On each side of a toy robot's elbow a screw head shows, and it needs a cover that a child won't pull off by chance but a repairer can remove without damage. The screw sits in the middle of a flat, round strut end, which is 14.5 mm in radius at its inner side and draws in to 14.3 mm at this face, where its edge is rounded by 0.9 mm. Its head is 5.6 mm across and 2.4 mm high. Round it stands a ring, 20 mm in outer diameter and 2.6 mm high, slightly chamfered at the top.

The cover carries no load except knocks against furniture. It must leave no sharp edge and must not overhang the strut's end. We need 200,000 a year, two for each toy.

A cap that snaps on needs no glue or separate clip, and in TPE it gives when it is knocked. I mould it in a grade of about 55 Shore D.

Its seat is 20 mm across, like the ring, so no lasting stretch is there to relax. Above the seat a groove, 21.4 mm across, takes three lips on the ring with 0.1 mm to spare. The mouth opens to 21.4 mm too, so that the cap starts by thumb; a hand press pushes it home, as the seat must stretch by 6 percent over the lips. The groove ends 2.7 mm above the mouth, enough for the 2.6 mm ring, and the hollow above it goes on to 4.9 mm, well clear of the screw head.

A child could take off a cap with a plain seat. At 19.4 mm, in a usual soft grade (5 MPa), its stretch presses on the ring with 0.047 MPa over 119 mm², which at a friction of 0.8 holds under 5 N; small fingers pull 20 N and more, and the loose cap is small enough to choke on. Toy tests for small children pull a part of this size with 90 N, and stretch alone won't hold that: even a seat of 18.8 mm in a TPE of about 90 Shore A (20 MPa) holds nearly 40 N at first, and only about 20 N once half the stress has relaxed.

The lips are asked of the strut's designer, and without them this cap has no hold. The ring needs three at its top, evenly spaced, each 9 mm long and standing out by 0.6 mm, with slots through the strut's face under them so that they mould without slides. One lies midway between the two peg bosses behind the face, which keeps the slots clear of both. Their undersides start 1.3 mm above the face and lean up by 30 degrees, as the groove does; their tops slope at 45 degrees.

At 90 N that lean pushes the cap's mouth outward with up to 52 N, which opens it by about 0.1 mm. The lips then still bear on 3 x 9 x 0.5 = 13.5 mm² with 6.7 MPa, and such a grade takes about 10 MPa before it gives. A blade at the rim should still spring the cap off; samples must prove both the hold and the removal.

Outside it is a dome 7 mm high and 28.2 mm across, so its edge stays 0.2 mm inside the strut's outline at that face. The strut's rounding leaves a gap of about 0.3 mm under it, where a thin blade gets in. The top is sunk by 0.7 mm inside a rounded rim, which leaves a roof of 1.4 mm. The mould parts at the mouth and needs no slides: once the outer half is open, a sleeve strips the warm cap off its core, and the lean of the groove lets it slip over.

The part in CadQuery (millimetres):

```python
"""Elbow cap."""

import math
import cadquery as cq

ELBOW_SPIGOT = 10
LIP, LIP_Z, LIP_LEAN = 0.6, 1.3, 30  # the lips on the strut's ring: how far they stand out, where their undersides start, and the lean of these
LIP_PLAY = 0.1
HEAD_R = 14.5

radius = HEAD_R - 0.4
height = 7
top = 9.6
seat = ELBOW_SPIGOT
groove, ledge = seat + LIP + LIP_PLAY, LIP_Z - LIP_PLAY  # the lips snap in over the ledge

shoulder = (radius - 0.05 * height, 0.55 * height)

profile = (
    cq.Sketch()
    .polygon([
        (0, height - 0.7),
        (top - 1.5, height - 0.7),
        (top - 1.1, height),
        (top, height),
        shoulder,
        (radius, 0),
        (0, 0),
        (0, height - 0.7),
    ])
    .vertices(cq.selectors.NearestToPointSelector((top, height, 0)))
    .fillet(0.5)
    .reset()
    .vertices(cq.selectors.NearestToPointSelector((*shoulder, 0)))
    .fillet(0.7 * height)
    .reset()
)

cavity = (
    cq.Workplane("XZ")
    .polyline([
        (0, 0),
        (groove, 0),
        (seat, 0.8),
        (seat, ledge),
        (groove, ledge + (groove - seat) * math.tan(math.radians(LIP_LEAN))),
        (groove, min(2.7, height - 2.2)),
        (min(top - 0.5, seat - 0.2), height - 2.1),
        (0, height - 2.1),
    ])
    .close()
    .revolve(360, (0, 0, 0), (0, 1, 0))
)

cap = (
    cq.Workplane("XZ")
    .placeSketch(profile)
    .revolve(360, (0, 0, 0), (0, 1, 0))
    .cut(cavity)
)

result = cap
```
